- Carries the handle of a lathe tool post and turns the cam below. Heights count from its underside.
- Cam: a ring, radius 12.75 to 19 mm, carries the hub at height 0. Two opposite lugs, 11.8 and 9.8 mm wide, rise 6 mm from it, square to the handle.
- Fixed sleeve: 24.9 mm through the middle, with a 29 mm collar from height 20.8 to 25.3. The hub needs about 0.3 mm of float under it.
- A clamping nut, 37.5 mm across, sits at 25.3 and must not touch the hub.
- Handle: axis crosses the hub's axis at height 8 and rises 12°. Its shoulder seats 24 mm out along that line; M14 × 1 inside, spigot 15.97 mm outside.
- Hand pull 250 N at 163 mm radius.
- Tool holders need the space beyond 32 mm radius.
- Oily hands, coolant; 3,000 a year.

With 41 N m passing from a threaded handle into two slots, the hub is turned from toughened 42CrMo4. Satin chrome protects it from coolant and hands.

It is 60 mm across, inside the 32 mm radius, and 24.5 mm high, so its top stays 0.8 mm below the nut. A 30 mm recess takes the collar. Its floor at 20.5 mm gives the 0.3 mm float.

The slots are 12 and 10 mm wide, so the hub fits one way only. They are 6.5 mm deep, so it rests on the ring and not on the lugs.

The handle's hole is made on an angle plate. A spot face gives the drill a square start, and the hole opens into the bore. A 16 mm socket, 3 mm deep, holds the spigot and takes bending off the thread. Above a 4.5 mm band the side tapers at 15°.

The model, in FreeCAD:

```python
"""Hub. The handle leaves toward +x."""

import math

import FreeCAD as App
import Part
from FreeCAD import Vector

LUG_WIDTHS = (12, 10)
HUB_H = 24.5
HUB_D, HUB_BAND, HUB_TAPER, HUB_R = 60, 4.5, 15, 3
HUB_BORE_D, HUB_BORE_EDGE, HUB_RECESS_D, HUB_RECESS_DEPTH = 25, 0.5, 30, 4
SLOT_L, SLOT_DEPTH, SLOT_EDGE = 48, 6.5, 0.6
HUB_TOP_R = HUB_D / 2 - (HUB_H - HUB_BAND) * math.tan(math.radians(HUB_TAPER))
HANDLE_RISE = 12
HANDLE_Z = 8  # where its axis meets the hub's, above the hub's underside
HANDLE_SEAT = 24  # along the handle from the hub's axis
SPOT_D, SOCKET_DEPTH = 17, 3  # spot face, and the socket in it that takes the handle's bending
HANDLE_D = 16
HANDLE_THREAD = 14
HANDLE_PLACE = App.Placement(
    Vector(0, 0, HANDLE_Z), App.Rotation(Vector(0, 1, 0), 90 - HANDLE_RISE)
) * App.Placement(Vector(0, 0, HANDLE_SEAT), App.Rotation())  # on the hub

# Half section with the bore, its edge and the recess, turned about Z
recess_z = HUB_H - HUB_RECESS_DEPTH
section = [
    (HUB_BORE_D / 2, 0),
    (HUB_D / 2, 0),
    (HUB_D / 2, HUB_BAND),
    (HUB_TOP_R, HUB_H),
    (HUB_RECESS_D / 2, HUB_H),
    (HUB_RECESS_D / 2, recess_z),
    (HUB_BORE_D / 2 + HUB_BORE_EDGE, recess_z),
    (HUB_BORE_D / 2, recess_z - HUB_BORE_EDGE),
]
points = [Vector(0, r, z) for r, z in section]
hub = Part.Face(Part.makePolygon(points + points[:1])).revolve(Vector(0, 0, 0), Vector(0, 0, 1), 360)
top_rim = [
    e for e in hub.Edges
    if e.BoundBox.ZMin > HUB_H - 0.01 and e.Curve.Radius > HUB_RECESS_D / 2 + 1
]
hub = hub.makeFillet(HUB_R, top_rim)

# Slots in the underside, from the bore outward
for width, side in zip(LUG_WIDTHS, (1, -1)):
    x = width / 2
    y = side * (SLOT_L / 2 - x)
    slot = Part.Wire([
        Part.LineSegment(Vector(-x, 0, 0), Vector(-x, y, 0)).toShape(),
        Part.Arc(Vector(-x, y, 0), Vector(0, side * SLOT_L / 2, 0), Vector(x, y, 0)).toShape(),
        Part.LineSegment(Vector(x, y, 0), Vector(x, 0, 0)).toShape(),
        Part.LineSegment(Vector(x, 0, 0), Vector(-x, 0, 0)).toShape(),
    ])
    hub = hub.cut(Part.Face(slot).extrude(Vector(0, 0, SLOT_DEPTH)))
hub = hub.removeSplitter()

# All edges of the underside but its outer rim
slot_edges = [e for e in hub.Edges if e.BoundBox.ZMax < 0.01 and e.BoundBox.YLength < SLOT_L]
hub = hub.makeChamfer(SLOT_EDGE, slot_edges)

# Spot face, socket and threaded hole for the handle
thread_depth = HANDLE_SEAT - HUB_BORE_D / 4
for tool in (
    Part.makeCylinder(SPOT_D / 2, SPOT_D, Vector(0, 0, SOCKET_DEPTH)),
    Part.makeCylinder(HANDLE_D / 2, SPOT_D),
    Part.makeCylinder(HANDLE_THREAD / 2, thread_depth, Vector(0, 0, SOCKET_DEPTH - thread_depth)),
):
    hub = hub.cut(tool.transformed(HANDLE_PLACE.toMatrix()))

result = hub.removeSplitter()
Part.show(result)
```
